A fan motor's rotor is a dome that turns over the fixed windings. The dome has three 4 mm drain holes at radius 23.5, and whatever comes through them must not reach the wire. Heights are from the insulation's front cheek, on which the winding's end stands.

- Winding end: 13.5 mm high, out to radius 30.7 up to height 10.5 and 30.3 above that, outer top edge rounded by 2 mm.
- An insulating collar of PBT-GF30 V0 inside it ends at height 13.7, with a bore of 29.76 mm there and 29.7 mm 3 mm lower. The part is welded to this collar.
- The cheek reaches radius 32.7.
- Dome inside: 66 mm across up to height 13.8, narrowing to 58 mm at 18; its ceiling is at 19.3. Ribs slope from radius 7.5 at height 12.8 to radius 19 at the ceiling.
- A push can bring the dome 1 mm nearer.
- Up to 130 °C at the wire in a stall, condensation, flame-retardant.
- Quantity: 200,000 a year.

A ring-shaped hood covers the winding's end from the collar to the cheek, so a wire or a drop from the drain holes meets plastic. PBT-GF30 V0 is flame-retardant and stands the winding's heat. The hood is injection moulded with an even 1.1 mm wall and a little draft.

Its ceiling rests on the collar's tip at height 13.7, 0.2 mm above the wire. The outer wall has an inside radius of 30.8 mm at the top and 31 at the rim, at least 0.1 mm clear of the winding, and ends 0.2 mm above the cheek. That small gap lets the collar alone set the height during welding.

A spigot 3 mm long enters the collar's bore and centres the hood. Outside, the hood reaches radius 32.1 and height 14.8. The top edge is rounded by 3.1 mm, which keeps it clear of the dome's sloping corner even when the dome is pushed in.

CAD program (CadQuery, mm):

```python
"""Winding cap. Shuts the front heads off from the rotor and its drain holes.

z runs from the motor's mounting face toward the dome's ceiling; the insulation's front cheek lies at z = 42.2.
"""

import cadquery as cq

STACK_Z = 25
STACK_H = 16
CHEEK_T = 1.2
COLLAR_R = (14.7, 16.1)
HEAD_H = (11.5, 13.5)
HEAD_BLEND = 2
HOOD_R, HOOD_T, HOOD_PLAY, HOOD_SPIGOT = 30.8, 1.1, 0.2, 3  # the front winding cap
STACK_TOP = STACK_Z + STACK_H
CHEEKS = STACK_Z - CHEEK_T, STACK_TOP + CHEEK_T
HEADS = CHEEKS[0] - HEAD_H[0], CHEEKS[1] + HEAD_H[1]
HOOD_Z = HEADS[1] + HOOD_PLAY


def section(*corners):
    """A half section through the axis, from corners (r, z) or (r, z, blend radius)."""
    points = [c[:2] for c in corners]
    sketch = cq.Sketch().polygon(points + points[:1])
    for r, z, blend in (c for c in corners if len(c) == 3):
        sketch = sketch.reset().vertices(cq.selectors.NearestToPointSelector((r, z, 0))).fillet(blend)
    return sketch.reset()


spigot, top = COLLAR_R[0] + 0.1, HOOD_Z + HOOD_T
tip, rim = HOOD_Z - HOOD_SPIGOT, CHEEKS[1] + HOOD_PLAY
cap = (
    cq.Workplane("XZ")
    .placeSketch(
        section((spigot - HOOD_T, tip), (spigot - 0.1, tip, 0.4), (spigot, HOOD_Z), (HOOD_R, HOOD_Z, HEAD_BLEND), (HOOD_R + 0.2, rim),
                (HOOD_R + HOOD_T + 0.2, rim), (HOOD_R + HOOD_T, top, HEAD_BLEND + HOOD_T), (spigot - HOOD_T - 0.1, top))
    )
    .revolve(360, (0, 0, 0), (0, 1, 0))
)

result = cap
```
